- Carries a swivel head out to the side of a gripper's main tube.
- Datum: the plane where the head butts against the arm's end.
- Head side: a 14 mm centring bore, 4.5 mm deep; an M10 screw on the axis, tightened to 40 Nm, that reaches 19 mm past the datum; a 3 x 10 mm pin, 9.7 mm off the axis, that enters the arm by 6 mm.
- Clamp side: a split seat for 25 mm round stock, centred 182 mm from the datum. Its body extends 38 mm to each side of that centre, its cap 12.5 mm.
- The arm must slide in by at least 60 mm and turn in this seat.
- Load: 700 N down, 34 mm beyond the datum and 47 mm to one side.
- 800 pieces a year; oily workshop air.

The clamp wants 25 mm round stock, so I start from drawn bar of that size and leave its outside alone. The worst bending is at the cap's edge: 700 N × 203.5 mm = 142 Nm on 1,534 mm³, or 93 MPa. That suits 6061-T6, and solid bar leaves metal for the thread.

A length of 225 mm fills the clamp's body and stands 5 mm out behind it. The rest of the bar is plain, so it can slide and turn freely.

The head end has a pilot of 13.96 mm, 4 mm long, which centres the head without touching the bottom of its bore. The M10 thread is 26 mm deep from the pilot's tip, 3 mm more than the screw reaches. A 2.98 mm hole holds the pin by a light press. The pin sets the head's angle, but can't hold the load's twist alone: 700 N × 47 mm = 33 Nm would put 3.4 kN on it, or 480 MPa in shear. The screw's grip takes most of that: 40 Nm of tightening gives about 20 kN, which at a friction of 0.15 and a mean radius of 9.9 mm holds 30 Nm. The pin is left with 3 Nm, or about 45 MPa, so the head can't turn on the arm while the screw is tight. The inner end is chamfered 1.5 mm to enter the clamp. Both ends are turned; the pin's hole is reamed in a jig.

The model, in FreeCAD:

```python
"""Arm. Along z, the shoulder for the swivel head at z = 0."""

import math
import FreeCAD as App
import Part
from FreeCAD import Vector

M10 = (10, 1.5, 8.5)
EDGE, LEAD_IN = 0.5, 0.3  # chamfers: on edges and hole mouths, and on small ones
DRILL_POINT = 140
PRESS = 0.02
ARM_D = 25
ARM_L = 225
ARM_END_EDGE = 1.5
PILOT_D, PILOT_L, PILOT_PLAY = 14, 4, 0.04
KEY_PIN_D = 3
KEY_PIN_AT = 9.7
KEY_PIN_IN = 6
ARM_TAP_DEEP, ARM_DRILL_DEEP = 26, 30


def edges_at(shape, z):
    """The edges centred at height z."""
    return [e for e in shape.Edges if abs(e.CenterOfMass.z - z) < 1e-4]


def drilled(d, deep, thread=None, thread_deep=0, mouth=EDGE):
    """What a blind hole takes away under z = 0: chamfer, thread, bore and drill point."""
    wide = thread[0] if thread else d
    bore_top = thread_deep if thread else mouth
    point = d / 2 / math.tan(math.radians(DRILL_POINT / 2))
    hole = Part.makeCone(wide / 2, wide / 2 + mouth, mouth, Vector(0, 0, -mouth))
    if thread:
        hole = hole.fuse(Part.makeCylinder(wide / 2, thread_deep - mouth, Vector(0, 0, -thread_deep)))
    hole = hole.fuse(Part.makeCylinder(d / 2, deep - bore_top, Vector(0, 0, -deep)))
    hole = hole.fuse(Part.makeCone(0, d / 2, point, Vector(0, 0, -deep - point)))
    return hole.removeSplitter()


pilot = PILOT_D - PILOT_PLAY
arm = Part.makeCylinder(ARM_D / 2, ARM_L, Vector(0, 0, -ARM_L))
arm = arm.makeChamfer(ARM_END_EDGE, edges_at(arm, -ARM_L))
arm = arm.makeChamfer(EDGE, edges_at(arm, 0))
spigot = Part.makeCylinder(pilot / 2, PILOT_L)
spigot = spigot.makeChamfer(EDGE, edges_at(spigot, PILOT_L))
arm = arm.fuse(spigot).removeSplitter()

tapped = drilled(M10[2], ARM_DRILL_DEEP, M10, ARM_TAP_DEEP, LEAD_IN)
pin_hole = drilled(KEY_PIN_D - PRESS, KEY_PIN_IN + 1, mouth=LEAD_IN)
arm = arm.cut(tapped.translated(Vector(0, 0, PILOT_L)))
arm = arm.cut(pin_hole.translated(Vector(-KEY_PIN_AT, 0, 0)))

result = arm.removeSplitter()
Part.show(result)
```
